Driven at up to 4,000 rpm, counterclockwise seen from the inlet, this part must move 30 l/s of air against 30 Pa through a duct that measures 115.4 mm at its throat and widens slightly toward the inlet. It is centred on and fixed to a steel motor cup, 48.8 mm across, 17 mm deep and 1 mm thick, with a 4 mm outer corner, seven 2 mm holes at 18 mm radius and seven 5 mm vents midway between them at 13 mm; an 11 mm boss stands 4 mm out of its face. Measured from that face, the fan's inlet plane is 8.5 mm ahead, a fixed 53 mm motor base starts 19 mm behind, fixed struts 20.7 mm behind and the windings' insulator 3.1 mm behind, and the rotor can drop 0.3 mm. It should also draw air through the vents, weigh little, meet UL 94 V-0, and cost little at 100,000 a year.

At this volume the whole wheel is one moulding in PBT-GF30 V0, from a mould that simply opens along the axis. So no blade may overlap the next: each of the five covers at most 69.2° of its 72°.

The tips run at 56.7 mm radius, 1.0 mm inside the throat. The 53 mm hub matches the base behind it, and its rim stops 0.8 mm short, or 0.5 mm with the rotor dropped.

Ten small ribs inside the hub are squeezed by up to 0.045 mm on the cup and centre it, without a close tolerance on the whole bore. Seven 1.8 mm studs pass through the cup's holes and are heat staked to 3.2 mm heads, 0.9 mm high, which stay clear of the windings' insulator, by 0.9 mm with the rotor dropped.

Seven small vanes in the hub's open face push air to the vents and carry the middle disc. Between the ribs the rim has pockets for balancing putty.

CAD program (CadQuery, mm):

```python
"""Impeller. The inlet faces up; z = 0 is the fan's outlet plane, 29.5 mm behind the cup's face."""

from math import cos, radians, sin, tan
import cadquery as cq

DRAFT_ANGLE = 0.6
DRAFT = tan(radians(DRAFT_ANGLE))
HUB_R, HUB_Z, HUB_TOP, SHOULDER_R, HUB_WALL = 26.5, 11.3, 36, 6.6, 2
EYE_R, SEAM_R, SEAM_DEPTH = 17, 19.3, 0.3
DISC_R, DISC_WALL = 10, 1.5
BLADES, VANES, EDGE_T = 5, 7, 0.7
BLADE = [(25.5, 49, 26.2, -19, 12.2, 1.6, 6.8),
         (26.5, 47.8, 26.8, -19.8, 12.3, 1.6, 4.6),
         (27.7, 46.3, 27.3, -20.8, 12.5, 1.6, 3.1),
         (30, 43.6, 28.3, -22.6, 12.9, 1.6, 2.4),
         (34, 41.1, 29.9, -24.6, 13.5, 1.6, 2.3),
         (39, 40.5, 31.7, -25.6, 13.8, 1.6, 2.2),
         (45, 42.3, 33.4, -24.8, 13.4, 1.6, 2),
         (51, 45.9, 34.7, -22.1, 12.1, 1.6, 1.8),
         (56.7, 50.8, 35.5, -18.4, 10.2, 1.6, 1.6)]
VANE = [(9.3, 11.5, 35.2, -35, 30.6, 0.6, 1.6),
        (13.5, 6.5, 35.2, -39, 30.6, 0.6, 1.1),
        (17.7, 13, 35.2, -34, 30.6, 0.6, 1.6)]
SKIRT_T, HUB_PLAY = 2, 0.3
CRUSH_RIBS, CRUSH_W, CRUSH = 10, 0.8, 0.045  # ribs that centre the hub on the cup
BALANCE_R = 25.3
BALANCE_H = 5
STUD_D, STUD_R, STUD_HEAD_D, STUD_HEAD_H = 1.8, 18, 3.2, 0.9
CUP_D = 48.8
CUP_T = 1
CUP_CORNER = 4
CUP_TOP = 29.5


def polar(r, angle, z=0):
    return cq.Vector(r * cos(radians(angle)), r * sin(radians(angle)), z)


def chord(row, side=0, over=0):
    """Points of a blade section from nose to tail: its camber line, or its upper (1) or lower (-1) face; over: degrees past each end."""
    r, nose, nose_z, tail, tail_z, camber, thick = row
    points = []
    for u in (0, 0.04, 0.12, 0.25, 0.4, 0.55, 0.7, 0.85, 1):
        t = EDGE_T + (thick - EDGE_T) * 3.5 * u ** 0.75 * (1 - u)
        z = nose_z + (tail_z - nose_z) * u + 4 * camber * u * (1 - u) + side * t / 2
        points.append(polar(r, nose + over + (tail - nose - 2 * over) * u, z))
    return points


def wrapped_loft(sections):
    """A solid through sections that are wrapped round the axis, each given by its upper and its lower points."""
    upper, lower = (cq.Face.makeSplineApprox(list(grid), maxDeg=5) for grid in zip(*sections))
    rims = [cq.Face.makeRuledSurface(a, b) for a, b in zip(upper.Edges(), lower.Edges())]
    return cq.Solid.makeSolid(cq.Shell.makeShell([upper, lower, *rims])).fix()


def blade(rows):
    return wrapped_loft([(chord(row, 1), chord(row, -1)) for row in rows])


def hub_pad():
    """Under each blade the hub's wall is drafted the other way, which leaves a fine step below the leading edge."""
    line = chord(BLADE[1])
    spot = lambda p, r, z: cq.Vector(p.x, p.y, 0).normalized() * r + cq.Vector(0, 0, z)
    return wrapped_loft([([spot(p, r + (p.z - HUB_Z) * DRAFT, p.z) for p in line], [spot(p, r, HUB_Z - 1) for p in line]) for r in (HUB_R - 1.2, HUB_R + 0.05)])


def stud(d, grip, head_d, head_h, staked):
    """A stud along z that passes through grip and is heat staked to a head."""
    part = cq.Workplane("XY").circle(d / 2).extrude(grip if staked else grip + head_h * (head_d / d) ** 2)
    if staked:
        part = part.union(cq.Workplane("XY", origin=(0, 0, grip)).circle(head_d / 2).extrude(head_h))
    return part


def turned(points):
    """A solid of revolution about z from its (r, z) profile."""
    return cq.Workplane("XZ").polyline(points).close().revolve(360, (0, 0, 0), (0, 1, 0))


def ring(shape, count, r=0, start=0, z=0):
    """Copies of a shape spaced evenly round the axis."""
    return cq.Workplane("XY", origin=(0, 0, z)).polarArray(r, start, 360, count).eachpoint(lambda loc: shape.moved(loc))


staked = True

top_r = HUB_R - (HUB_TOP - HUB_Z) * DRAFT
outer_edge = cq.selectors.RadiusNthSelector(-1)
hub = (
    turned([(EYE_R, HUB_Z), (HUB_R, HUB_Z), (top_r, HUB_TOP), (SEAM_R, HUB_TOP),
            (SEAM_R, HUB_TOP - SEAM_DEPTH), (EYE_R, HUB_TOP - SEAM_DEPTH)])
    .faces(">Z").edges(outer_edge).fillet(SHOULDER_R)
)
room = (
    turned([(0, HUB_Z), (HUB_R - HUB_WALL + HUB_PLAY, HUB_Z), (top_r - HUB_WALL + HUB_PLAY, HUB_TOP - HUB_WALL),
            (EYE_R + SKIRT_T + 0.1, HUB_TOP - HUB_WALL), (EYE_R + SKIRT_T, CUP_TOP), (0, CUP_TOP)])
    .faces(">Z").edges(outer_edge).fillet(SHOULDER_R - HUB_WALL)
)
disc = (
    turned([(0, HUB_TOP - HUB_WALL), (DISC_R - DISC_WALL - 0.1, HUB_TOP - HUB_WALL), (DISC_R - DISC_WALL, CUP_TOP),
            (DISC_R, CUP_TOP), (DISC_R, HUB_TOP - SEAM_DEPTH), (0, HUB_TOP - SEAM_DEPTH)])
    .faces(">Z").edges("%CIRCLE").fillet(0.3)
)
impeller = hub.cut(room).union(disc)

for feature, count in ((blade(BLADE), BLADES), (hub_pad(), BLADES), (blade(VANE), VANES)):
    impeller = impeller.union(ring(feature, count))

impeller = impeller.cut(cq.Workplane("XY").circle(HUB_R + 0.2).extrude(HUB_Z))
impeller = impeller.cut(
    turned([(0, HUB_Z), (BALANCE_R + BALANCE_H * DRAFT, HUB_Z), (BALANCE_R, HUB_Z + BALANCE_H), (0, HUB_Z + BALANCE_H)])
)

crest = CUP_D / 2 - CRUSH + (CUP_TOP - CUP_CORNER - HUB_Z) * DRAFT  # tightest just below the cup's corner
rib_h = CUP_TOP + 1.5 - HUB_Z
rib_foot = cq.Wire.makePolygon(
    [cq.Vector(0, -CRUSH_W / 2, 0), cq.Vector(1.1, -CRUSH_W, 0), cq.Vector(1.1, CRUSH_W, 0), cq.Vector(0, CRUSH_W / 2, 0)],
    close=True,
)
rib_top = rib_foot.offset2D(rib_h * DRAFT, "intersection")[0].translate(cq.Vector(0, 0, rib_h))
rib = cq.Solid.makeLoft([rib_foot, rib_top], True)
impeller = impeller.union(ring(rib, CRUSH_RIBS, crest, 180 / CRUSH_RIBS, HUB_Z))

# studs, staked over the cup
pin = stud(STUD_D, CUP_T, STUD_HEAD_D, STUD_HEAD_H, staked).rotate((0, 0, 0), (1, 0, 0), 180).val()
impeller = impeller.union(ring(pin, VANES, STUD_R, z=CUP_TOP))

result = impeller
```
